This lamination forms the teeth of a 12-tooth servo motor stator; a separate yoke ring closes the magnetic circuit outside. The stack is 75 mm long and has 150 layers, so we need 900,000 a year.

Radii from the motor's axis:
- The rotor turns inside at 47 mm and needs 1 mm of clearance.
- Twelve wound bobbins, closed all round, are pushed on from outside. Their openings are 13.1 mm wide, and with their film liners they fill the radii from 50.05 to 69.95 mm.
- The yoke has a flat at 70 mm behind each tooth, with a dovetail slot 7 mm wide at the flat and 9 mm wide at 73 mm.

Peak torque is 44 N m. The teeth must stay in one piece while the coils go on, and little flux may pass from tooth to tooth at the bore.

Because the coils come from outside, the slots can be shut at the bore and all twelve teeth punched as one star. A progressive die cuts it from 0.5 mm M400-50A.

The bore is 96 mm. Teeth are parallel and 13 mm wide, to pass the 13.1 mm bobbins. Their dovetail heads are 8.96 mm, narrower than the tooth, so the bobbin slides over them too. They have 0.02 mm of play per side in the yoke.

Bridges 0.6 mm thick, over a 5 mm span, join the shoes. They saturate: over the 75 mm stack each carries 45 mm² × 2 T = 0.09 mWb, while a tooth at 1.6 T carries 1.56 mWb. That leakage is the price of a star that can be handled whole.

Peak torque puts 44/(12 × 0.048) = 76 N on each tooth, or half a newton per sheet.

CAD program (CadQuery, mm):

```python
"""Stator lamination."""

import math
import cadquery as cq

SHEET_T = 0.5
STATOR_BORE = 96
TEETH = 12
HALF_PITCH = 180 / TEETH
TOOTH_W = 13
SHOE_X = 50
YOKE_X = 70
BRIDGE = (5, 0.6)  # from shoe to shoe, thin enough to saturate: span, thickness
DOVETAIL = (7, 9, 3)  # on each tooth: neck, head, depth
DOVETAIL_PLAY = 0.02  # in the yoke; the motor's frame, shrunk on round the yoke, closes it at the tooth's shoulders


def polar(radius, degrees):
    return (radius * math.cos(math.radians(degrees)), radius * math.sin(math.radians(degrees)))


def turned(points, degrees):
    c, s = polar(1, degrees)
    return [(c * x - s * y, s * x + c * y) for x, y in points]


def round_the_stator(half):
    """A closed outline from one side of the tooth on the x axis, listed from its middle outward."""
    tooth = [*[(x, -y) for x, y in half[::-1]], *half]
    return [p for k in range(TEETH) for p in turned(tooth, k * 360 / TEETH)]


def star_outline():
    neck, head, deep = DOVETAIL
    (c, s), side, shoulder = polar(1, HALF_PITCH), BRIDGE[0] / 2, YOKE_X - DOVETAIL_PLAY
    bridge = turned([((SHOE_X - s * side) / c, -side), (STATOR_BORE / 2 + BRIDGE[1], -side)], HALF_PITCH)
    return round_the_stator([(shoulder + deep, head / 2 - DOVETAIL_PLAY), (shoulder, neck / 2 - DOVETAIL_PLAY), (shoulder, TOOTH_W / 2),
                             (SHOE_X, TOOTH_W / 2), *bridge])


def on_dovetail_head(edge):
    middle = edge.Center()
    return math.hypot(middle.x, middle.y) > YOKE_X + DOVETAIL[2] / 2


lamination = (
    cq.Workplane("XY")
    .polyline(star_outline())
    .close()
    .extrude(SHEET_T)
    .edges("|Z")
    .filter(lambda e: not on_dovetail_head(e))
    .fillet(0.3)
    .edges("|Z")
    .filter(on_dovetail_head)
    .fillet(0.5)
    .faces(">Z")
    .workplane(origin=(0, 0, 0))
    .hole(STATOR_BORE)
)

result = lamination
```
